A 1.3 t robot is carried by fork truck in two pockets, one on each side of its column. This part is the lower half of a pocket and the half that is bolted on, and the same part should serve both sides.

The upper half is a channel 440 mm long and 200 mm wide outside, open downward. Its legs end 60 mm above the pocket's underside, where the two halves are joined for good. The column has a flat wall with two M20 threads, 44 mm above the underside and 50 and 200 mm from the pocket's rear end. Fork tines are up to 140 mm wide. At worst one pocket carries 7.2 kN at its front lip. It stays on the robot in a damp, dusty shop. We need 1000 a year.

The part mirrors the upper half: a channel 200 mm wide with legs 60 mm high, laser cut from 8 mm S355 and folded round an inner radius of 18 mm. The inside is 184 mm wide, so a 140 mm tine has 22 mm on each side, and 9.5 mm where the bolt heads stand 12.5 mm into the pocket. The halves are welded along their legs and then zinc plated together, so the seam is covered too. The bolted leg lies flat on the column, so its weld is run from outside and ground flush before plating.

To serve both sides, one leg has four 22 mm holes instead of two, at 20 and 170 mm either side of the middle. Turned end for end, the channel offers the other pair to the column. The two inner holes keep 18 mm of metal between them. All four come within 5 mm of the leg's edge, which the weld to the upper half closes. They also start 7 mm from the bend, where holes cut in the flat sheet would be pulled out of round, so they are drilled in a jig after folding.

Under 7.2 kN at the front lip I estimate 136 MPa in the pocket, still to be tested. S355 yields at 2.6 times that.

The part in CadQuery (millimetres):

```python
"""Pocket floor."""

import cadquery as cq

CLEAR = {3: 3.4, 4: 4.5, 5: 5.5, 6: 6.6, 8: 9, 10: 11, 12: 13.5, 16: 17.5, 20: 22, 24: 26}
POCKET_BOLTS = ((-375, 520), (-225, 520))
POCKET_X = (-425, 15)
POCKET_Z = 476
POCKET_SECTION = (200, 120, 8, 18)

POCKET_LENGTH, POCKET_MID = POCKET_X[1] - POCKET_X[0], sum(POCKET_X) / 2
POCKET_JIG = [(side * (x - POCKET_MID), z - POCKET_Z) for x, z in POCKET_BOLTS for side in (-1, 1)]


def pocket_channel():
    """Half a fork pocket: its underside is z = 0, and x = 0 is the middle of its length, 220 from the rear end."""
    width, height, t, radius = POCKET_SECTION
    inside = (
        cq.Workplane("XY", origin=(0, 0, t))
        .box(POCKET_LENGTH, width - 2 * t, height / 2, centered=(True, True, False))
        .edges("|X and <Z")
        .fillet(radius)
    )
    return (
        cq.Workplane("XY")
        .box(POCKET_LENGTH, width, height / 2, centered=(True, True, False))
        .edges("|X and <Z")
        .fillet(radius + t)
        .cut(inside)
    )


bolts = (
    cq.Workplane("XZ", origin=(0, POCKET_SECTION[0] / 2, 0))
    .pushPoints(POCKET_JIG)
    .circle(CLEAR[20] / 2)
    .extrude(POCKET_SECTION[2] + 1)
)
floor = pocket_channel().cut(bolts)

result = floor
```
